In a telescopic drive shaft, this part is fixed to the inner bar, runs on two guide rods and takes over their torque.

Datum: the bar's axis at its top end, z down.
- Bar: 10 mm, with a 3 mm cross hole along x at z = 9.
- Guide rods: 8 mm, at y = ±19, running in lined bushes 8 × 10 × 12 mm.
- Above: a foam bumper, 24 × 14 mm and longer along y, lands on the top face.
- Below: ring pads, 14 mm across, are fixed to its underside round the guide rods and land on a foot block. On that block a guide collar stands up 17 mm, 14 mm across, with a flange of 23 mm at its base. The pads are 4 mm thick.
- Torque: 4.5 N·m peak, either way.
- Dry running, about 400 mm of stroke.
- Yearly need: 100.

The torque arrives as a pair of forces, 4.5 / 0.038 = 118 N on each guide rod. Two bushes per rod share it at 59 N each, which on 8 × 12 mm is 0.6 MPa, low enough to run dry.

For a steady slide the bushes should be far apart, yet the collar below needs room. So the slider is long only at the rods: two legs of 14 mm diameter, 34 mm long, hold bushes at both ends with centres 22 mm apart. The middle is just 18 mm thick. With the 4 mm pads on the foot block, it stops 3 mm above the collar.

The legs leave 2 mm of wall round the bushes and give the ring pads a full seat. The top is one flat face 19 mm wide for the bumper.

Milled from 6061, all three bores from one side so that they stay parallel; the cross hole is drilled in a jig. Tumbled and anodised.

The part in CadQuery (millimetres):

```python
"""Slider. Fast on the bar; its bushes take the torque from the guide rods, 118 N from each rod at the peak.

Here z points up from the legs' lower ends; the bar's top end is at z = 34.
"""

import cadquery as cq

JOINT_PIN_D = 3
GUIDE_D = 8
GUIDE_Y = 19
BAR_D = 10
BUSH_WALL = 1
SLIDER_W = 19
SLIDER_T = 18
SLIDER_L = 34
LOBE_D = 14

GUIDES, MIDDLE = [(0, -GUIDE_Y), (0, GUIDE_Y)], [(0, 0)]
GUIDE_SEAT = GUIDE_D + 2 * BUSH_WALL

lobes = cq.Workplane("XY").pushPoints(GUIDES).circle(LOBE_D / 2).extrude(SLIDER_L)

slider = (
    cq.Workplane("XY", origin=(0, 0, SLIDER_L - SLIDER_T))
    .slot2D(2 * GUIDE_Y + SLIDER_W, SLIDER_W, 90)
    .extrude(SLIDER_T)
    .union(lobes)
)

# Reamed holes with a lead-in at both ends.
slider = (
    slider.faces(">Z")
    .workplane(origin=(0, 0, SLIDER_L))
    .pushPoints(GUIDES)
    .hole(GUIDE_SEAT)
    .pushPoints(MIDDLE)
    .hole(BAR_D)
    .edges("%CIRCLE")
    .edges(cq.selectors.RadiusNthSelector(0))
    .chamfer(0.3)
)

# The spring pin's hole
pin_hole = (
    cq.Workplane("YZ", origin=(-SLIDER_W / 2, 0, SLIDER_L - SLIDER_T / 2))
    .circle(JOINT_PIN_D / 2)
    .extrude(SLIDER_W)
)

result = slider.cut(pin_hole)
```
